A welded post stands between the two fork bars of a forklift, where loose boards and film from pallets can catch. This piece closes its front. The post's flat face is 50 mm wide and reaches 88.5 mm above and below the middle of the gap; from there it slopes back 6 mm to the bars, which begin 98.5 mm from the middle. It has two M6 threads, 14 mm deep, on its centre line, 23 mm above and 77 below the middle. The load stands 34 mm in front of the face, and moving flaps pass 54 mm to each side of the centre line. It carries no load beyond chance knocks. The quantity is 100 a year.

A flat plate does this. I laser-cut it from 3 mm S235 and paint it, since it is the first thing that debris hits and it can be changed with two screws.

It is as wide as the post, 50 mm, so no edge stands out toward the flaps. Its height is 174 mm, 87 mm each way from the middle of the gap, so both ends lie on the post's flat face, 1.5 mm short of the slopes. A height of 220 mm would cover the slopes and their welds too, but it would run 21.5 mm past the flat face at each end and leave a 6 mm slot behind, open at the top and at the bottom, where film and splinters catch. So the slopes and their welds stay bare. The plate bears only on the post's flat face and ends 11.5 mm short of the bars, so uneven weld beads do not rock it. The holes are 6.6 mm for M6, and the corners are rounded to 3.

The model, in CadQuery:

```python
"""Post cover. x runs across the truck and y upward, with the middle of the gap at (0, 847); the face at z = 3 lies on the post."""

import cadquery as cq

CARRIAGE_Z = 847
POST_COVER_T = 3
POST_SCREW_Z = (770, 870)
POST_W = 50

result = (
    cq.Workplane("XY")
    .center(0, CARRIAGE_Z)
    .rect(POST_W, 2 * 87)  # both ends lie on the post's flat face
    .extrude(POST_COVER_T)
    .edges("|Z")
    .fillet(3)
    .cut(
        cq.Workplane("XY")
        .pushPoints([(0, z) for z in POST_SCREW_Z])
        .circle(6.6 / 2)
        .extrude(POST_COVER_T)
    )
)
```
